One holder for a standard hobby servo, used at five joints of a rover's arm: 50 a year, open to dust and splashes.

Datum: middle of the servo's body, underside of its ears z = 0, output up.

- Servo: body 40.4 (x) by 20 (y), reaching z -26.7. Ear holes 49.5 by 10. It slides in from one side. Output axis 10.1 from the middle, toward either end.
- On the output axis, below, an M3 pivot screw needs a thread and a seat at z -32.5. A bracket's leg swings past at z -34.
- Side face at y 16: other brackets or a servo horn bolt here, with four M3 on a 14 circle round an 8 mm hole, which lets the 5.6 mm head of the horn's centre screw through, centred at x ±7, z -8.5. An arm foot uses four M3 at x ±14, z -1.5 and -15.5.
- Torque up to 4.4 N m about the output.

Fifty a year of one pattern suits a laser-cut blank in 2 mm 5052, folded from a single wall. Two ear tabs turn in at the top and a floor at the bottom, so the fourth side stays open for the servo.

The tabs leave 41.4 mm between them, 0.5 mm of room at each end of the body. At 4.4 N m the ears pull and push along the tabs with 4.4 / 0.0495 = 89 N. Beside the screw holes that is about 9 MPa. The wall takes far more: on a 14 circle the nearest screw to the far ear is at x 0, so the wall bends there with 89 x 24.75 = 2200 N mm. Between the holes 24.3 mm of its height are left, which even without the floor's help gives 2200 / (24.3 x 2² / 6) = 136 MPa. 5052-H32 yields at about 190 MPa, so it holds, but the sheet can't be thinner.

The floor's outer face is the pivot's seat at z -32.5, which leaves 1.5 mm to the swinging leg. It has holes for press-in M3 nuts at both x ±10.1, so the same piece serves with the output at either end.

All the bolt patterns are cut in every wall. Their top row lies at z -1.5, where a plain bend would run through it. The wall's middle therefore rises as a tongue to z 3, cut free from the tabs by round-ended reliefs.

The model, in OpenSCAD:

```openscad
// Cradle. The servo stands in its middle, output up; the wall is at +y.

$fn = 96;

CLINCH_HOLE = 4.2;
SHEET = 2;
SERVO_L = 40.4;
SERVO_W = 20;
SERVO_AX = 10.1;
SERVO_HOLES = [49.5, 10];
HORN_TOP = 17;
HORN_PCD = 14;
KIT_HOLE = 3.2;
KIT_EYE = 8;
U_INSIDE = 51;
U_MID = HORN_TOP - U_INSIDE / 2;
CRADLE_L = 58;
CRADLE_WALL = 16;
CRADLE_FLOOR = -32.5;
CRADLE_WING = -20;
CRADLE_TONGUE = 3;
CRADLE_GAP = 41.4;

function grid(pitch, at = [0, 0]) =
    [for (i = [-1, 1], j = [-1, 1]) [at[0] + i * pitch[0] / 2, at[1] + j * pitch[1] / 2]];

HORN_R = HORN_PCD / 2;
CRADLE_EYES = [[-HORN_R, U_MID], [HORN_R, U_MID], [0, CRADLE_WING]];
CRADLE_CORNERS = grid([2 * HORN_PCD, HORN_PCD], [0, U_MID]);
CRADLE_HOLES = concat(
    [for (i = [-1, 0, 1]) [i * HORN_PCD, U_MID]],
    grid([HORN_PCD, HORN_PCD], [0, U_MID]),
    CRADLE_CORNERS,
    grid([SERVO_HOLES[0], 5.5], [0, -13])
);

half = CRADLE_L / 2;
relief = -2.5 * SHEET;
tongue = CRADLE_GAP / 2 - SHEET;
corner_r = 2;
eps = 0.1;

// A rectangle from x[0] to x[1] and y[0] to y[1].
module between(x, y) {
    translate([x[0], y[0]]) square([x[1] - x[0], y[1] - y[0]]);
}

module rounded(r) {
    offset(r = r) offset(delta = -r) children();
}

// Circles for a pattern of holes.
module discs(points, d) {
    for (p = points) translate(p) circle(d = d);
}

// A pattern of holes along z, reaching both ways.
module through(points, d, reach = 400) {
    linear_extrude(2 * reach, center = true) discs(points, d);
}

// The outside of the bends, running on past the open ends of the sheet.
module bend_outside() {
    rounded(2 * SHEET)
        between([-SERVO_W / 2 - 4 * SHEET, CRADLE_WALL], [CRADLE_FLOOR, 0]);
}

// The section of the sheet, with one thickness as inside radius.
module folded() {
    intersection() {
        difference() {
            bend_outside();
            offset(r = -SHEET) bend_outside();
        }
        between([-SERVO_W / 2, CRADLE_WALL + 1], [CRADLE_FLOOR - 1, 1]);
    }
}

// The front view: narrow at the floor, wide at the wings, open between them.
// It runs past the sheet at the top and bottom.
module side() {
    difference() {
        offset(r = -corner_r) offset(delta = corner_r) rounded(corner_r) union() {
            between([-SERVO_L / 2, SERVO_L / 2], [CRADLE_FLOOR - 10, 0]);
            between([-half, half], [CRADLE_WING, 10]);
        }
        between([-CRADLE_GAP / 2, CRADLE_GAP / 2], [relief, 20]);
        discs([for (i = [-1, 1]) [i * (tongue + SHEET / 2), relief]], SHEET);
    }
}

// What a rounded corner at +x, -y loses; the origin is the centre of its arc.
module corner() {
    linear_extrude(200, center = true) difference() {
        translate([0, -corner_r - eps]) square(corner_r + eps);
        circle(corner_r);
    }
}

difference() {
    union() {
        intersection() {
            rotate([90, 0, 90]) linear_extrude(2 * half, center = true) folded();
            rotate([90, 0, 0]) linear_extrude(2 * CRADLE_L, center = true) side();
        }
        translate([0, CRADLE_WALL, 0]) rotate([90, 0, 0]) linear_extrude(SHEET)
            rounded(corner_r) between([-tongue, tongue], [U_MID - 2, CRADLE_TONGUE]);
    }

    // free corners of the floor and the wings: x, and the way the corner points
    for (s = [-1, 1], c = [[SERVO_L / 2, 1], [CRADLE_GAP / 2, -1], [half, 1]])
        translate([s * (c[0] - c[1] * corner_r), -SERVO_W / 2 + corner_r, 0])
            mirror([s * c[1] < 0 ? 1 : 0, 0, 0]) corner();

    rotate([90, 0, 0]) {
        through(CRADLE_EYES, KIT_EYE);
        through(CRADLE_HOLES, KIT_HOLE);
    }
    through(grid(SERVO_HOLES), KIT_HOLE, reach = 2 * SHEET);
    through([for (i = [-1, 1]) [i * SERVO_AX, 0]], CLINCH_HOLE);
}
```
